- Holds two sonar arrays in the port side of a flooded bay, 12 a year. They must look out freely.
- Datum: x aft from the front ring's shoulder; z outward from the hull's axis along the line of sight, 16 degrees below level.
- Short array: 172 x 106 x 30, x = 43 to 215, 1.9 kg; corner radius 7, but 34 at the lower rear. Its M5 holes are at x = 63 and 185.
- Long array: 1,487 x 106 x 30, x = 268 to 1,755, 10 kg, corner radius 7. Its M5 holes are at x = 355, 795, 1,235 and 1,645.
- All holes are in the backs, 38 either side of centre. Cable glands, 16 across, leave the backs at x = 129 and 1,710.
- Seats: ring flats at z = 140, 38 wide, at both ends of a length of 1,815. Four 12 mm ribs with flats at z = 114, from x = 445, 864, 1,185 and 1,565.
- Room: 123 wide between the hull's shells, and inside the hull's radius of 161.9.
- Sea water all round; 2 g when lifted.

Both arrays need one flat, straight seat, so the frame is a single piece of 6061-T6. It is 48 mm deep and comes out of 50 mm plate, milled from the back first.

The face lies at z = 150. There the hull's chord is 122 mm, just enough for the frame's 121 mm: a 108 mm pocket and two 6.5 mm rims. At each end a 37.5 mm ramp leads out to within 0.2 mm of the hull's round.

The pockets are 30 mm deep, so the arrays lie flush, with 1 mm of play round them. The floor is 6 mm thick. Windows 56 mm wide lighten it and pass the glands, and leave a 26 mm ledge along each side.

The arrays are screwed from behind. One pair of holes fixes each array; the others are slots 9 mm long, so that array and frame can expand at their own rates. The ends step up to the rings' flats and take two M6 screws each. Countersunk M5 screws hold the floor to the ribs, hidden under the long array.

The frame is 1,814 mm long, 0.5 mm short of the rings' shoulders at each end. At 1,815 mm, exactly the distance between them, it would have no play to drop in, and paint or a slight over-length would keep it out. Holes and pockets are measured from the front shoulder, so the frame itself begins at x = 0.5.

CAD program (build123d, mm):

```python
"""Port array frame."""

from build123d import *

HULL_D = 323.85
R = HULL_D / 2
NOSE_JOINT, PAYLOAD_JOINT = 200, 2160
CLEAR = {2.5: 2.9, 3: 3.4, 4: 4.5, 5: 5.5, 6: 6.6, 8: 9, 10: 11}
COUNTERSUNK = 2.24  # ISO 10642 head, in diameters
COLLAR_L = 38
SUNK = 0.3  # countersunk heads lie this far under the pocket's floor
FORE_LAND, AFT_LAND = 55, 90
SHELL_X = NOSE_JOINT + FORE_LAND
SHELL_L = PAYLOAD_JOINT - AFT_LAND - SHELL_X
FACET_R, FRAME_W, FRAME_BACK, FRAME_SEAT, RAMP_L = 150, 121, 114, 140, 38
FRAME_SCREW_X, FRAME_SCREW_Y, FRAME_SCREW_SEAT, FRAME_POCKET_D = 22, 42, 147, 11
SHORT_ARRAY, LONG_ARRAY = (298, 470), (523, 2010)
ARRAY_W, ARRAY_T, ARRAY_CORNER, ARRAY_CLIP, ARRAY_PLAY = 106, 30, 7, 34, 1
SHORT_SCREWS, LONG_SCREWS, ARRAY_SCREW_Y = (318, 440), (610, 1050, 1490, 1900), 38
ARRAY_FIXED, ARRAY_SLOT_L = (SHORT_SCREWS[0], LONG_SCREWS[1]), 9  # an array's other screws lie in slots
FRAME_WINDOWS, FRAME_WINDOW_W = [(345, 415), (640, 1020), (1080, 1460), (1520, 1870), (1930, 1995)], 56
RIB_X = (700, 1119, 1440, 1820)
RIB_T = 12
RIB_FRAME_Y = 46
UP = (Align.CENTER, Align.CENTER, Align.MIN)
DOWN = (Align.CENTER, Align.CENTER, Align.MAX)
CUT = Mode.SUBTRACT


def figure(points, plane=Plane.XY):
    """A closed outline. A third number makes the way to that point an arc of that radius, anticlockwise if positive."""
    with BuildSketch(plane) as sketch:
        with BuildLine():
            for a, b in zip(points, [*points[1:], points[0]]):
                if len(b) > 2:
                    RadiusArc(a[:2], b[:2], -b[2])
                else:
                    Line(a[:2], b)
        make_face()
    return sketch.sketch


def bore(d, depth, above=0):
    with Locations((0, 0, above)):
        Cylinder(d / 2, depth + above, align=DOWN, mode=CUT)


def countersunk(d, depth, above=1):
    """Seat and clearance hole of an ISO 10642 screw whose top lies at the origin."""
    r = COUNTERSUNK * d / 2
    with Locations((0, 0, above)):
        Cone(CLEAR[d] / 2, r + above, r + above - CLEAR[d] / 2, align=DOWN, mode=CUT)
    bore(CLEAR[d], depth)


def array_outline(span, up=0, grow=0):
    """An array's face, along the sonar module; with up (+1 or -1, the sign of y that is up) its lower rear corner is clipped."""
    with BuildSketch() as sketch:
        with Locations((sum(span) / 2 - SHELL_X, 0)):
            Rectangle(span[1] - span[0] + 2 * grow, ARRAY_W + 2 * grow)
        sharp = sketch.vertices().sort_by(lambda v: v.X - up * v.Y)
        for corner in sharp:
            fillet(sketch.vertices().sort_by_distance(corner)[0], (ARRAY_CLIP if up and corner is sharp[-1] else ARRAY_CORNER) + grow)
    return sketch.sketch


def array_screws(stations):
    return [Pos(x - SHELL_X, side * ARRAY_SCREW_Y, 0) for x in stations for side in (-1, 1)]


FRAME_SCREWS = [Pos(x, side * FRAME_SCREW_Y, FRAME_SCREW_SEAT) for x in (FRAME_SCREW_X, SHELL_L - FRAME_SCREW_X) for side in (-1, 1)]
FRAME_REBATE = COLLAR_L + 0.5
FRAME_PLAY = 0.5  # at each end, so that the frame drops in between the rings' shoulders
FRAME_RIB_SCREWS = [Pos(x + RIB_T / 2 - SHELL_X, side * RIB_FRAME_Y, FACET_R - ARRAY_T - SUNK) for x in RIB_X for side in (-1, 1)]  # under the long array
ARRAY_SLOTS = array_screws([x for x in SHORT_SCREWS + LONG_SCREWS if x not in ARRAY_FIXED])
up = 1

with BuildPart() as frame:
    side = [(0, FRAME_SEAT), (FRAME_REBATE, FRAME_SEAT), (FRAME_REBATE, FRAME_BACK)], [(RAMP_L, FACET_R), (0, R)]
    lower, upper = ([*half, *[(SHELL_L - x, z) for x, z in half[::-1]]] for half in (side[0], side[1][::-1]))
    extrude(figure([*lower, *upper[::-1]], Plane.XZ), FRAME_W / 2, both=True)
    with Locations(Pos(FRAME_PLAY, 0, 0) * Rot(0, 90, 0)):  # the ramps run out into the hull's round, and the ends clear the rings' shoulders
        Cylinder(R, SHELL_L - 2 * FRAME_PLAY, align=UP, mode=Mode.INTERSECT)
    for span, clip in ((SHORT_ARRAY, up), (LONG_ARRAY, 0)):
        extrude(Pos(0, 0, FACET_R) * array_outline(span, clip, ARRAY_PLAY), -ARRAY_T, mode=CUT)
    with BuildSketch(Plane.XY.offset(FRAME_BACK)):
        for a, b in FRAME_WINDOWS:
            with Locations(((a + b) / 2 - SHELL_X, 0)):
                RectangleRounded(b - a, FRAME_WINDOW_W, 12)
    extrude(amount=FACET_R - FRAME_BACK, mode=CUT)
    with BuildSketch(Plane.XY.offset(FRAME_BACK)):
        with Locations(*array_screws(ARRAY_FIXED)):
            Circle(CLEAR[5] / 2)
        with Locations(*ARRAY_SLOTS):
            SlotOverall(ARRAY_SLOT_L, CLEAR[5])
    extrude(amount=FACET_R - FRAME_BACK, mode=CUT)
    with Locations(*FRAME_SCREWS):
        bore(CLEAR[6], 10)
        Cylinder(FRAME_POCKET_D / 2, 20, align=UP, mode=CUT)
    with Locations(*FRAME_RIB_SCREWS):
        countersunk(5, 8, SUNK)

result = frame.part
```
